The last housing of a robot's wrist tilts in a fork and contains the motor that spins the tool. 300 a year.

- Datum: crossing of tilt axis and tool axis.
- Fork: 74 mm between its cheeks, closed 89 mm behind the datum. Tilt ±135°.
- Tilt reducer's output, one side: 44 mm diameter, face 31.5 mm from the datum, eight M3 threads on a 30 mm circle, 3 mm dowel at 15 mm radius.
- Other side: ball bearing, 42 mm outside, 7 mm wide, outer face about 35 mm from the datum; two leads enter through it, and a clip on one M3 screw holds them behind the motor.
- Tool reducer: seat 66 mm in front, pilot 55 mm, eight M3 screws on a 63 mm circle. Behind this seat the drive needs 109 mm: first 17 mm, up to 55 mm round; then 72 mm, 40 mm square and 53 mm across its rounded corners; then 20 mm, 34 mm round. Its plugs need 12 mm more.
- Zero notches, 6 mm wide, for a key: the fork has one on the bearing's side, 46.5 mm below the tilt axis, and the tool flange has one below the tool axis. The head needs a notch in line with each.
- Load: 6 kg, 188 mm in front of the datum; tilt torque up to 29 N m.
- IP54.

Drive and plugs need 109 + 12 = 121 mm, so I make the head 126 mm long, from 66 mm in front to 60 mm behind. It is 67 mm wide and 78 mm high. Its rear corner swings at √(60² + 39²) = 72 mm, clear of the fork's closed end at 89 mm even with a thin lid.

A hollow body with three precise seats suits an A356 sand casting round one core. Round the tilt axis it swells to a drum of 49 mm radius and 70 mm width, which leaves 2 mm to each cheek.

On one side a 44 mm pilot 3.5 mm deep centres the head on the tilt reducer. Its screws go in from inside, before the motor, with 6 mm of metal under their heads. On the other side a 42 mm seat takes the bearing, and a 38 mm eye behind it lets the leads through to a channel beside the motor.

The rear is open, 46 × 60 mm, so the plugs can be reached. Four blind M3 threads hold its lid.

CAD program (CadQuery, mm):

```python
"""Wrist head."""

import math
import cadquery as cq

DRAFT = 1.2  # degrees, on all castings
LEAN = math.tan(math.radians(DRAFT))
LEAD = 0.5  # lead-in chamfer of seats and spigots
STOCK = 2  # left in cored bores for machining
THIN = 1.9
SEAL_GAP = 0.8
MARK_W, MARK_L = 6, 5  # zero notches: at a joint's zero a 6 mm key drops into the pair
M3, M3_PITCH, M3_DRILL, M3_CLEAR, M3_SINK = 3, 0.5, 2.5, 3.4, 6.5
DOWEL_GRIP = 0.02


def polar(r, angle):
    return r * math.cos(math.radians(angle)), r * math.sin(math.radians(angle))


def ring(d, n, start=0):
    return [polar(d / 2, start + 360 * k / n) for k in range(n)]


def corners(u, v):
    return [(i * u, j * v) for i, j in ((1, 1), (-1, 1), (-1, -1), (1, -1))]


def depths(length, grip):
    """How deep the tap and the drill's full diameter go for these screws."""
    run_out = 1.7 * M3_PITCH
    tap = round(length - grip + run_out, 1)
    return tap, round(tap + run_out, 1)


J5_FLANGE, J5_OUT_D, J5_OUT_L = 7, 44, 17.5
J5_DRIVE, J5_DRIVE_GRIP = ring(30, 8), 6
J5_PIN, J5_PIN_D = [polar(15, 22.5)], 3
J6_REAR_D = 55
J6_FIX, J6_FIX_LENGTH, J6_FIX_GRIP = ring(63, 8, 22.5), 12, 7
FORK_FLOOR = 42
BEARING_D, BEARING_W = 42, 7
HEAD_R, HEAD_W, HEAD_H, HEAD_X, HEAD_FACE = 49, 33.5, 39, (-66, 60), 35
HEAD_ROOM, HEAD_BORE_L, HEAD_EYE = (-22, 26, 32), 20, 38
HEAD_CHANNEL, HEAD_BOSS = (28.5, 20), (44.5, 10, 9)  # way of the J6 leads beside the motor; seat, length and width of their clip's boss
TAIL_OPENING = (46, 60)
TAIL_BOLTS, TAIL_LENGTH, TAIL_GRIP = corners(28.5, 32), 8, THIN + SEAL_GAP
J5_MARK = (46.5, 270)
J6_MARK = (24, 37.5)
CLIP_W, CLIP_T = 12, 0.8
CLIP_BOLT, CLIP_LENGTH, CLIP_GRIP = (1, 23.5), 6, 2 * CLIP_T


def far(y):
    return cq.Plane((0, y, 0), (1, 0, 0), (0, 1, 0))


def near(y):
    return cq.Plane((0, y, 0), (1, 0, 0), (0, -1, 0))


def back(x):
    return cq.Plane((x, 0, 0), (0, 1, 0), (1, 0, 0))


def front(x):
    return cq.Plane((x, 0, 0), (0, -1, 0), (-1, 0, 0))


def turn(profile, plane, at=((0, 0),)):
    """Revolves a profile of (radius, height) about the plane's z, at each point."""
    solid = cq.Workplane("XZ").polyline(profile).close().revolve(360, (0, 0, 0), (0, 1, 0)).val()
    return cq.Workplane(plane).pushPoints(at).eachpoint(lambda loc: solid.moved(loc), True)


def bore(plane, d, depth, lead=0, at=((0, 0),)):
    mouth = [(d / 2, -lead), (d / 2 + lead, 0)] if lead else [(d / 2, 0)]
    return turn([(0, -depth), (d / 2, -depth), *mouth, (0, 0)], plane, at)


def tapped(plane, points, length, grip):
    """Threads at their major diameter; blind ones end in the tap drill's point."""
    (tap, drill), r = depths(length, grip), M3_DRILL / 2
    return turn([(0, -drill - 0.6 * r), (r, -drill), (r, -tap), (M3 / 2, -tap), (M3 / 2, 0), (0, 0)], plane, points)


def cleared(plane, points, grip, sink):
    """Clearance holes in the piece that lies on this face, with counterbores that reach sink above the heads' seats."""
    r, sink_r, top = M3_CLEAR / 2, M3_SINK / 2, grip + sink
    return turn([(0, 0), (r, 0), (r, grip), (sink_r, grip), (sink_r, top), (0, top)], plane, points)


def zero_mark(plane, r, angle):
    return (
        cq.Workplane(plane)
        .polarArray(r + 1.5 * MARK_W, angle, 360, 1)
        .slot2D(3 * MARK_W, MARK_W)
        .extrude(-MARK_L)
    )


def wrist_head_skin():
    w, h = HEAD_W, HEAD_H
    ridge = h + LEAN * w
    return (
        cq.Workplane(back(HEAD_X[0]))
        .polyline([(w, h), (0, ridge), (-w, h), (-w, -h), (0, -ridge), (w, -h)])
        .close()
        .extrude(HEAD_X[1] - HEAD_X[0])
        .edges("|X and (<Y or >Y)")
        .fillet(3)
        .union(turn([(0, -HEAD_FACE), (HEAD_R - 0.8, -HEAD_FACE), (HEAD_R, 0), (HEAD_R - 0.8, HEAD_FACE), (0, HEAD_FACE)], far(0)))
    )


def wrist_head_room():
    y0, y1, half = HEAD_ROOM
    x0, x1, r = HEAD_X[0] + HEAD_BORE_L - 6, HEAD_X[1] - 8, J6_REAR_D / 2 - STOCK
    room = (
        cq.Workplane(back(x0))
        .center((y0 + y1) / 2, 0)
        .rect(y1 - y0, 2 * half - 4)
        .extrude(x1 - x0)
        .edges("|X")
        .fillet(5)
        .faces("<X or >X")
        .edges()
        .fillet(2.5)
    )
    drum = cq.Workplane(far(y0)).circle(HEAD_R - 7).extrude(y1 - y0).edges("%CIRCLE").fillet(4)
    gear = cq.Workplane(back(HEAD_X[0])).circle(r).extrude(x0 + 4 - HEAD_X[0])
    tail = cq.Workplane(back(x1 - 3)).rect(*TAIL_OPENING).extrude(11).edges("|X").fillet(4)
    channel = (
        cq.Workplane(far(0))
        .center(x1 / 2, 0)
        .rect(x1, HEAD_CHANNEL[1])
        .extrude(HEAD_CHANNEL[0])
        .edges("|Y")
        .fillet(4)
    )
    (seat, length, width), (u, v) = HEAD_BOSS, CLIP_BOLT
    boss = (
        cq.Workplane(back(seat + STOCK))
        .center(u, v + width / 2)
        .rect(width, 2 * width)
        .extrude(-length - STOCK)
        .edges("|X")
        .fillet(width / 2 - 0.5)
    )
    eye = cq.Workplane(far(0)).circle(HEAD_EYE / 2 - STOCK).extrude(HEAD_FACE)
    return room.union(drum).union(gear).union(tail).union(channel).cut(boss).union(eye)


J5_OUT = -FORK_FLOOR - J5_FLANGE + J5_OUT_L

head = (
    wrist_head_skin()
    .cut(wrist_head_room())
    .cut(bore(front(HEAD_X[0]), J6_REAR_D, HEAD_BORE_L, LEAD))
    .cut(tapped(front(HEAD_X[0]), J6_FIX, J6_FIX_LENGTH, J6_FIX_GRIP))
    .cut(bore(near(-HEAD_FACE), J5_OUT_D, HEAD_FACE + J5_OUT, 0.3))
    .cut(cleared(far(J5_OUT), J5_DRIVE, J5_DRIVE_GRIP, 6))
    .cut(bore(far(HEAD_FACE), HEAD_EYE, 10))
    .cut(bore(far(HEAD_FACE), BEARING_D, BEARING_W + 0.3, LEAD))
    .cut(tapped(back(HEAD_X[1]), TAIL_BOLTS, TAIL_LENGTH, TAIL_GRIP))
    .cut(bore(far(HEAD_ROOM[0]), J5_PIN_D - DOWEL_GRIP, HEAD_ROOM[0] - J5_OUT, at=J5_PIN))
    .cut(bore(back(HEAD_BOSS[0] + STOCK), CLIP_W + 1, STOCK, at=[CLIP_BOLT]))
    .cut(tapped(back(HEAD_BOSS[0]), [CLIP_BOLT], CLIP_LENGTH, CLIP_GRIP))
    .cut(zero_mark(far(HEAD_FACE), J5_MARK[0], -J5_MARK[1]))
    .cut(zero_mark(front(HEAD_X[0]), J6_MARK[1], 270))
)

result = head
```
